In a scooter's steering head a spindle turns with the saddle. This piece carries its lower end. z = 0 is the head's inner floor; angles from straight ahead; mm.
- Head: bore 64 above a step at z 19; M4 screws come up through the floor on radius 16, at 0, 90, 180 and 270°
- Bearing: 47 outside, 12 wide, underside z 23, loaded with 1,000 N down and 770 N sideways. The Ø25 spindle ends at z 22. A magnet holder in its end turns with it: Ø24 down to z 20.5, Ø22 down to z 14.5, then a Ø6 spout down to z 5.5.
- Sensor board: hangs at z 11, M3 on radius 20 at 45 and 225°
- Lid screws: M4 from above, radius 28, at 45, 135, 225 and 315°, entering the cup at z 52. The lid rests on the head's rim, so they pull the cup up; they are tightened to 0.8 N·m, and the floor's screws to 2 N·m
- Steering arm: two paddles 7.4 wide at ±103°, radius 16 to 30.5, z 35.5 to 49. Stop them after 15° each way, at 7 N·m.
- A 3 mm cable passes at 0°, radius 30
- 10,000 a year

Bearing seat, stops, screw posts and sensor mounts must all agree with each other, so they belong in one piece. A380 is die cast; the bearing seat and the flange are cut in one set-up, so they run true.

The flange, Ø63.9, centres the cup in the head's bore. Its underside lies 0.5 mm above the step, so the cup stands only on four feet on the floor, where the screws pull. The lid's four screws pull the cup up with 0.8 N·m / (0.2 × 0.004 m) = 1,000 N each, so 1,000 N for each foot; the floor's screws, at 2 N·m, hold each foot down with 2,500 N. The rider's weight puts 250 N on each foot, and the flange passes the side load to the head.

Four pillars rise to z 52 for the lid's screws. Behind the paddles stand two stops. One paddle meets one stop at each end of travel, with 7 N·m / 0.027 m = 260 N, so a curved wall joins the stops and braces them against each other.

Two short posts under the flange carry the sensor board at z 11. A 7 mm notch at the front lets the cable up past the bearing. Every post tapers for the die.

CAD program (build123d, mm):

```python
"""Bearing cup. Stands on the head's floor; it carries the lower bearing, the steering stops and the sensor.
Here z counts from the ground: the head's inner floor, z = 0 in the brief, is at z = 469."""

import math
from build123d import *

SWIVEL_BEARING = (25, 47, 12, 32)
BEARING_PRESS = 0.02
M3 = (3, 2.5, 7.5, 9)
M4 = (4, 3.3, 10, 12)
HEAD_Z = 465
HEAD_SCREW_R = 16
LID_SCREW_R = 28
HEAD_FLOOR = 4
CUP_BORE = 64
LOWER_BEARING_Z = 492
PILLAR_TOP = 521
STEER = 15
PADDLE_AT = 103
PADDLE_W = 7.4
PILLAR_D = 7.6
SENSOR_Z = 480
SENSOR_SCREW_R = 20
SENSOR_TURN = 45
CUT = Mode.SUBTRACT


def tan(degrees):
    return math.tan(math.radians(degrees))


def polar(r, degrees):
    return r * math.cos(math.radians(degrees)), r * math.sin(math.radians(degrees))


def outline(points, plane=Plane.XY):
    """A sketch through corners (u, v); (u, v, r) is rounded, and (u, v, "arc") lies on an arc between its neighbours."""
    arcs, ends = [], []
    for before, p, after in zip(points[-1:] + points[:-1], points, points[1:] + points[:1]):
        corner = Vector(p[:2])
        if len(p) == 2 or not p[2]:
            ends.append((corner, corner))
            continue
        if p[2] == "arc":
            ends.append((Vector(before[:2]), Vector(after[:2])))
            arcs.append(Edge.make_three_point_arc(ends[-1][0], corner, ends[-1][1]))
            continue
        u, v = (Vector(before[:2]) - corner).normalized(), (Vector(after[:2]) - corner).normalized()
        half = math.radians(u.get_angle(v)) / 2
        ends.append((corner + u * (p[2] / math.tan(half)), corner + v * (p[2] / math.tan(half))))
        arcs.append(Edge.make_three_point_arc(ends[-1][0], corner + (u + v).normalized() * (p[2] / math.sin(half) - p[2]), ends[-1][1]))
    lines = [Edge.make_line(a[1], b[0]) for a, b in zip(ends, ends[1:] + ends[:1]) if (a[1] - b[0]).length > 1e-6]
    return plane * Face(Wire(arcs + lines))


def level(z):
    return Plane.XY.offset(z)


def oblong(x0, x1, y0, y1, r=0, plane=Plane.XY):
    return outline([(x0, y0, r), (x1, y0, r), (x1, y1, r), (x0, y1, r)], plane)


def rod(start, end, d, draft=0):
    """A round pin or hole, d across at its end and wider toward its start by the draft."""
    way = Vector(end) - Vector(start)
    plane = Plane(start, z_dir=way)
    return Solid.make_cone(d / 2 + way.length * tan(draft), d / 2, way.length, plane) if draft else Solid.make_cylinder(d / 2, way.length, plane)


def pegs(places, root, tip, d, draft=0):
    """Upright bosses or holes."""
    return [rod((x, y, root), (x, y, tip), d, draft) for x, y in places]


def tapped(mouths, way, kind):
    """Blind holes for machine screws."""
    size, drill, thread, depth = kind
    return [rod(mouth, Vector(mouth) + Vector(way) * length, d) for mouth in mouths for d, length in ((size, thread), (drill, depth))]


def block(x0, x1, y0, y1, root, tip, r=0, draft=0):
    """An upright pad, rib or pocket that has these sizes at its root and narrows toward its tip."""
    face = oblong(min(x0, x1), max(x0, x1), min(y0, y1), max(y0, y1), r, level(root))
    face = face if face.normal_at().Z * (tip - root) > 0 else -face
    return Solid.extrude_taper(face, (0, 0, tip - root), draft) if draft else Solid.extrude(face, (0, 0, tip - root))


def ring_of(r, count, start=0, x=0):
    return [(x + u, v) for u, v in (polar(r, start + 360 * k / count) for k in range(count))]


def seat_radius(bearing):
    return (bearing[1] - BEARING_PRESS) / 2


LID_HOLES = ring_of(LID_SCREW_R, 4, 45)
CUP_FEET = [(x, y, HEAD_Z + HEAD_FLOOR) for x, y in ring_of(HEAD_SCREW_R, 4)]
SENSOR_HOLES = [(x, y, SENSOR_Z) for x, y in ring_of(SENSOR_SCREW_R, 2, SENSOR_TURN)]
stock = 0

seat, floor, top = seat_radius(SWIVEL_BEARING) - stock, LOWER_BEARING_Z + stock, LOWER_BEARING_Z + SWIVEL_BEARING[2]
flange, under, feet = CUP_BORE / 2 - 0.05 + stock, LOWER_BEARING_Z - 3.5, HEAD_Z + HEAD_FLOOR
with BuildPart() as cup:
    revolve(outline([(13.2, under), (flange + stock / 2, under), (flange + stock / 4, LOWER_BEARING_Z), (27.6, LOWER_BEARING_Z, 1), (27.2, top), *([(seat, top)] if stock else [(seat + 0.3, top), (seat, top - 0.3)]),
                     (seat - stock, floor), (20, floor), (19.8, LOWER_BEARING_Z - 1.3), (13.4, LOWER_BEARING_Z - 1.3)], Plane.XZ), Axis.Z)
    add([p & rod((0, 0, under), (0, 0, 530), 2 * flange) if not stock else p for p in pegs(LID_HOLES, LOWER_BEARING_Z - 1, PILLAR_TOP, PILLAR_D, 1)])
    stop = Rot(0, 0, PADDLE_AT + STEER) * block(24.2, 30.6, PADDLE_W / 2 - 0.15, PADDLE_W / 2 + 4.2, LOWER_BEARING_Z - 1, PILLAR_TOP - 1.5, draft=0.8)
    brace = Solid.revolve(outline([(24.3, LOWER_BEARING_Z - 1), (29, LOWER_BEARING_Z - 1), (28.4, PILLAR_TOP - 3), (24.8, PILLAR_TOP - 3)], Plane.XZ), 82, Axis.Z)
    add([stop, stop.mirror(Plane.XZ), Rot(0, 0, 139) * brace])  # the two stops, braced against each other
    add(pegs(ring_of(HEAD_SCREW_R, 4), under + 0.5, feet, 7.4, 1.5) + pegs(ring_of(SENSOR_SCREW_R, 2, SENSOR_TURN), under + 0.5, SENSOR_Z, 6, 2))
    add(block(27.8, 40, -3.5, 3.5, under, top, draft=-3), mode=CUT)  # cable way
    if not stock:
        add(tapped([(x, y, PILLAR_TOP) for x, y in LID_HOLES], (0, 0, -1), M4) + tapped(CUP_FEET, (0, 0, 1), M4) + tapped(SENSOR_HOLES, (0, 0, 1), M3), mode=CUT)

result = cup.part
```
